- Purpose: guide a bundle of hydraulic hoses along a moving boom, so that it hangs in a controlled loop.
- The largest bundle is 90 mm across. It runs in a rubber grommet made for a 100 mm hole in a 10 mm plate.
- The eye stands square on a flat steel face of the boom. The bundle's centre must be 75 mm from that face.
- The bundle may tug along its own length with about 500 N when the boom moves.
- It sits in falling stones and water, and hoses rub past its edges.
- Make 360 a year.

The grommet fixes the plate at 10 mm and the hole at 100 mm, so a single flat blank is enough. I cut it from S355, the steel of the boom plates it is welded to, and there is nothing to bend or machine.

The end is rounded at 62 mm radius about the hole, which leaves a 12 mm rim for the grommet's lip. A round end also has no corner to catch a passing hose. But the plate's edges, left square as cut, would chafe through a hose that rubs past. So both edges of the outline, all but the foot, are ground to a 3 mm radius before the eye is welded on. That leaves 9 mm of the rim flat for the grommet's lip. In the hole the grommet covers the edges, and deburring is enough. The sides run in to a foot 80 mm wide, and 25 mm of plate remains between the hole and the weld.

A 500 N tug along the bundle bends the foot with 500 × 75 = 37.5 Nm. On an 80 × 10 section, less its rounded corners, that is 29 N/mm², so the eye needs no gusset.

The model, in CadQuery:

```python
"""Hose eye."""

from math import acos, atan2, cos, hypot, sin
import cadquery as cq

SHEET = 4
WEB = 10
HOSE_EYE_REACH = 75
GROMMETS = {"Hose": (100, WEB), "Lamp": (18, SHEET)}  # hole and sheet

reach, end_r, edge_r, bore = HOSE_EYE_REACH, 62, 3, GROMMETS["Hose"][0]
foot = 40  # half width

# The sides run from the foot to touch the round end
touch = atan2(-reach, foot) + acos(end_r / hypot(foot, reach))
touch_x, touch_z = end_r * cos(touch), reach + end_r * sin(touch)

result = (
    cq.Workplane("XZ")
    .moveTo(-foot, 0)
    .lineTo(foot, 0)
    .lineTo(touch_x, touch_z)
    .threePointArc((0, reach + end_r), (-touch_x, touch_z))
    .close()
    .extrude(WEB / 2, both=True)
    # Hoses rub past the outline; its lowest edge, the foot, stays square for the weld
    .faces("|Y")
    .edges("not <Z")
    .fillet(edge_r)
    .faces("<Y")
    .workplane(origin=(0, 0, reach))
    .hole(bore)
)
```
